- Adjustable end stop of a slide table, set by hand and then locked. 3,000 a year.
- Datum: the plane where the moving striker is met at full stroke.
- A urethane tip leads: head 6 across and 2.5 thick, stem 4 across and 3.2 long with a 4.7 barb that begins 1.8 under the head. It must snap in and stay.
- Bracket, threaded M8 x 1, from 9 to 20 mm; lock nut from 20 to 24.
- The screw must be able to advance at least 5 mm with the nut still on full thread, and be turned from the end away from the striker.
- 480 N along the axis at each stop.

The length adds up from the datum: 24 mm to the back of the nut, the adjustment, and a bevelled end. With 29 mm of steel behind the 2.5 mm tip, full thread runs to 30.8, so the screw can advance 6.8 mm. One turn moves the stop 1 mm.

Free-cutting 11SMnPb30 is enough. The weakest struck section is the thread's core around the tip's undercut, 6.8 mm outside and 4.9 inside: 480 / 17 = 28 MPa. The screw is turned and threaded from bar and nickel plated.

The tip's hole is 4 mm across for 1.6 mm, then opens to 4.9, so the barb springs out behind a lip. The other end has a 4 mm hexagon socket, broached over a deeper 4.1 mm pilot that leaves room for the chips. A socket lets the nut and its spanner pass over the end, which a head would not.

The part in CadQuery (millimetres):

```python
"""Front stop screw.

The steel face under the tip lies on z = 0, 2.5 mm from the plane where the striker is met; z points away from the striker.
"""

import math
import cadquery as cq

LEAD_IN = 0.3  # chamfer at the mouths of holes
DRILL_POINT = 140
STEM_D, STEM_L, STEM_LIP = 4, 3.2, 1.6  # its hole, and the length of that hole before the undercut
BARB_D = 4.7
BARB_PLAY = 0.2
STOP_D = 8
FRONT_STOP_L = 31.5
STOP_KEY, STOP_SOCKET, STOP_PILOT, STOP_PILOT_DEEP, STOP_BEVEL = 4, 4, 4.1, 5, 0.7
TIP_T = 2.5


def turned(points):
    """A solid of revolution about z from (diameter, z) points."""
    return (
        cq.Workplane("XZ")
        .polyline([(d / 2, z) for d, z in points])
        .close()
        .revolve(360, (0, 0, 0), (0, 1, 0))
    )


def point_of(d):
    return d / 2 / math.tan(math.radians(DRILL_POINT / 2))


length = FRONT_STOP_L

end = length - TIP_T
undercut = BARB_D + BARB_PLAY

stem_hole = turned([
    (0, 0),
    (STEM_D + 2 * LEAD_IN, 0),
    (STEM_D, LEAD_IN),
    (STEM_D, STEM_LIP),
    (undercut, STEM_LIP),
    (undercut, STEM_L),
    (0, STEM_L),
])
pilot = turned([
    (0, end),
    (STOP_PILOT + 2 * LEAD_IN, end),
    (STOP_PILOT, end - LEAD_IN),
    (STOP_PILOT, end - STOP_PILOT_DEEP),
    (0, end - STOP_PILOT_DEEP - point_of(STOP_PILOT)),
])
socket = (
    cq.Workplane("XY", origin=(0, 0, end))
    .polygon(6, STOP_KEY, circumscribed=True)
    .extrude(-STOP_SOCKET)
    .rotate((0, 0, 0), (0, 0, 1), 30)
)

result = (
    cq.Workplane("XY")
    .circle(STOP_D / 2)
    .extrude(end)
    .edges("%CIRCLE")
    .chamfer(STOP_BEVEL)
    .cut(stem_hole)
    .cut(pilot)
    .cut(socket)
)
```
